A robot's head nods on two short pivots, one at each ear. Each joins the head's frame to a bearing in the fixed yoke inside it.

Datum is the outer face of the frame's cheek; inward is negative.
- Cheek: 1.5 mm aluminium sheet with a 10.7 mm hole and three M3 nuts on a 10 mm radius, 120° apart.
- Bearing: 8 × 16 × 5 mm, from −17.5 to −12.5; its inner ring is 10.6 mm outside. The two pivots together also hold the head sideways.
- On one side a gear with a 10.6 mm bore stands against the cheek's inner face and reaches to −10.5.
- On the other side an angle sensor reads a disc magnet, 4 mm across and 3 thick, on the pivot's inner end at −20. Half the magnet must stand clear of the steel.

The frame is lowered over the yoke before the pivots go in. Allow 100 N across each pivot, slow movement, 27° in all. I need 2,000 a year, preferably all alike.

Since the frame is already over the yoke, the pivot has to come from outside, through the cheek and into the bearing. That makes it a flanged stub, turned in one piece from free-cutting steel.

The flange is 28 mm across and 3 thick, and lies on the cheek's outer face with three M3 screws. Behind it the body is 10.5 mm, which passes both cheek and gear. It steps down to 8 mm at −12.5, and that shoulder meets the bearing's inner ring; with one pivot from each side, the head can't shift.

Strength doesn't decide the sizes. With 100 N at the bearing's middle, bending at the cheek is 100 × 14.3 / (π × 10.5³ / 32) = 13 MPa.

The journal runs on to −20, with a pocket 4.1 mm wide and 1.5 deep for the magnet. Only one side needs it, but both have it, so there is one part to make and no wrong one to fit.

The part in OpenSCAD (millimetres):

```openscad
/* Pivot. */

$fn = 96;

M3_FREE = 3.4;
LEAD_IN = 0.4;
B688 = [8, 16, 5, 10.6];
SLEEVE_D = 10.5;
MAGNET = [4, 3];
MAGNET_SUNK = 1.5;  // half of it stands clear of the steel, 1.25 from the sensor
YOKE_X = 103;
HOLDER_THICK = 4;
PIVOT_FLANGE_D = 28;
PIVOT_FLANGE = 3;
PIVOT_SCREW_R = 10;
PIVOT_END = 99.5;
CHEEK_X = 119.5;

HOLDER_END = YOKE_X + HOLDER_THICK;

/* Holes in the part, each with its middle at a height of zero. */
module bore(d, r, angles, deep = 14) {
    for (a = angles)
        rotate([0, 0, a])
            translate([r, 0, 0])
                cylinder(d = d, h = deep, center = true);
}

/* The turned piece, with a lead-in on each open corner. */
module turned() {
    start = PIVOT_END - CHEEK_X;
    shoulder = HOLDER_END - CHEEK_X;
    bearing_r = B688[0] / 2;
    sleeve_r = SLEEVE_D / 2;
    flange_r = PIVOT_FLANGE_D / 2;
    magnet_r = (MAGNET[0] + 0.1) / 2;

    rotate_extrude()
        polygon([
            // outside
            [bearing_r - LEAD_IN, start],
            [bearing_r, start + LEAD_IN],
            [bearing_r, shoulder],
            [sleeve_r - LEAD_IN, shoulder],
            [sleeve_r, shoulder + LEAD_IN],
            [sleeve_r, 0],
            [flange_r - LEAD_IN, 0],
            [flange_r, LEAD_IN],
            [flange_r, PIVOT_FLANGE - LEAD_IN],
            [flange_r - LEAD_IN, PIVOT_FLANGE],
            // axis and magnet pocket
            [0, PIVOT_FLANGE],
            [0, start + MAGNET_SUNK],
            [magnet_r, start + MAGNET_SUNK],
            [magnet_r, start + LEAD_IN],
            [magnet_r + LEAD_IN, start]
        ]);
}

difference() {
    turned();
    bore(M3_FREE, PIVOT_SCREW_R, [90, 210, 330]);
}
```
